We need a partition that carries the recirculating fan in a PCR cabinet's rear duct and separates its suction side from its outlet. Take x left from mid-width, y back from the chamber's rear wall, z up from the bench.

The fan is 60 x 60 x 25 mm, 95 g, with a 57 mm bore and M4 screws on a 50 mm square. Its centre is at x 290, z 58. It blows forward, to slots in the wall and an opening in the duct's top, and is fitted from behind through a hatch that reaches z 88.5. Air arrives under a wiring tray whose underside is at z 53.5 and whose upturned end has its outer face at x 245.

The duct's inside: floor z 13.5, end x 367, back y 49.5, upright to z 93, front sill y 2.7, which at the tray's end stops at z 53.5 and leaves the wall bare above. The wall is 1.2 mm thick. Flow is 13.6 m³/h at 45 Pa, 5 to 40 °C. Yearly quantity: 600.

The fan has to draw from behind and blow forward without air slipping round it. The main wall therefore stands at y 13 to 14.5. That leaves 11.8 mm in front for the outlet and 10 mm behind the fan for its intake.

At z 92 the sheet folds back to the duct's rear. This is above the hatch and just below the point where the duct stops being upright, so the fold meets a plain face. A second flange turns forward at x 245. It shuts off the space under the tray in front of the wall, and laps 10 mm up the tray's end. A relief separates it from the wall above, so that it can be bent.

The 57 mm hole matches the fan's bore, and four 5.4 mm holes take pressed-in M4 nuts, since the screws come from behind.

The fan weighs under 1 N, so 1.5 mm 5052 serves. It is laser cut, folded, stitch welded into the duct and powder coated with it. The seams and the relief are then sealed, as air would slip through the relief and between the stitches.

CAD program (build123d, mm):

```python
"""Fan bulkhead. Boxes the fan's intake in, between the tray and the duct's end.

The origin is the brief's, but x runs to the right here: the fan's x 290 is -290.
"""

import math
from build123d import *

HALF = 737 / 2
SS = 1.2
AL = 1.5
CLINCH_M4 = 5.4
BACK_DEPTH = 32
DUCT_Z, DUCT_TOP, DUCT_DEPTH, SHOULDER_LEAN = 12, 127, 51, 30
SHOULDER_Z = DUCT_TOP - (DUCT_DEPTH - BACK_DEPTH) / math.tan(math.radians(SHOULDER_LEAN))
DUCT_SECTION = [(SS, DUCT_TOP), (BACK_DEPTH, DUCT_TOP), (DUCT_DEPTH, SHOULDER_Z), (DUCT_DEPTH, DUCT_Z), (SS, DUCT_Z)]
BAY_X = 245
TRAY_Z = 53.5
SCREEN_Y = 25
FAN_AT, FAN_S, FAN_T, FAN_PITCH = (-290, 58), 60, 25, 50
BULKHEAD_Y = 14.5
BULKHEAD_TOP = 92
HIGH = (Align.CENTER, Align.CENTER, Align.MAX)
CUT = Mode.SUBTRACT
UPRIGHT = Rot(90, 0, 0)
FAN = Pos(FAN_AT[0], BULKHEAD_Y + FAN_T, FAN_AT[1]) * UPRIGHT
FAN_SCREWS = list(GridLocations(FAN_PITCH, FAN_PITCH, 2, 2))


def bent(points, t, outer_radii=None):
    """Section of bent sheet: one face follows the points, and the metal lies to their right."""
    near = [Vector(p) for p in points]
    sides = [(b - a).cross(Vector(0, 0, 1)).normalized() for a, b in zip(near, near[1:])]
    far = [p + (a + b) * (t / (1 + a.dot(b))) for p, a, b in zip(near, sides[:1] + sides, sides + sides[-1:])]
    with BuildSketch() as section:
        Polygon(*far, *near[::-1], align=None)
        for k, radius in enumerate(outer_radii or [2 * t] * (len(points) - 2), 1):
            outside, inside = (near[k], far[k]) if sides[k - 1].cross(sides[k]).Z < 0 else (far[k], near[k])
            fillet(section.vertices().sort_by_distance(outside)[0], radius)
            fillet(section.vertices().sort_by_distance(inside)[0], radius - t)
    return section.sketch


def duct_room():
    """The inside of the duct, to which its partitions are cut."""
    with BuildPart() as room:
        with BuildSketch(Plane.YZ) as section:
            Polygon(*DUCT_SECTION[::-1], align=None)
            offset(amount=-AL)
            fillet(section.vertices(), AL)
            with Locations((SS, TRAY_Z)):
                Rectangle(SCREEN_Y, DUCT_TOP - AL - TRAY_Z, align=Align.MIN)
        extrude(amount=HALF - AL, both=True)
    return room.part


lap = TRAY_Z + 10
with BuildPart() as bulkhead:
    with BuildSketch(Plane.YZ.offset(-BAY_X)):
        add(bent([(BULKHEAD_Y - AL, DUCT_Z), (BULKHEAD_Y - AL, BULKHEAD_TOP), (DUCT_DEPTH, BULKHEAD_TOP)], AL))
    extrude(amount=BAY_X - HALF)
    with Locations((-BAY_X, BULKHEAD_Y, lap + AL)):
        Box(4 * AL, 4 * AL, lap, align=HIGH, mode=CUT)  # bend relief
    with BuildSketch():
        add(bent([(-BAY_X - 10, BULKHEAD_Y), (-BAY_X, BULKHEAD_Y), (-BAY_X, 0)], AL))
    extrude(amount=lap)
    add(duct_room(), mode=Mode.INTERSECT)
    with Locations(FAN * Pos(0, 0, FAN_T)):
        Hole(FAN_S / 2 - 1.5, 2 * AL)
        with Locations(*FAN_SCREWS):
            Hole(CLINCH_M4 / 2, 2 * AL)

result = bulkhead.part
```
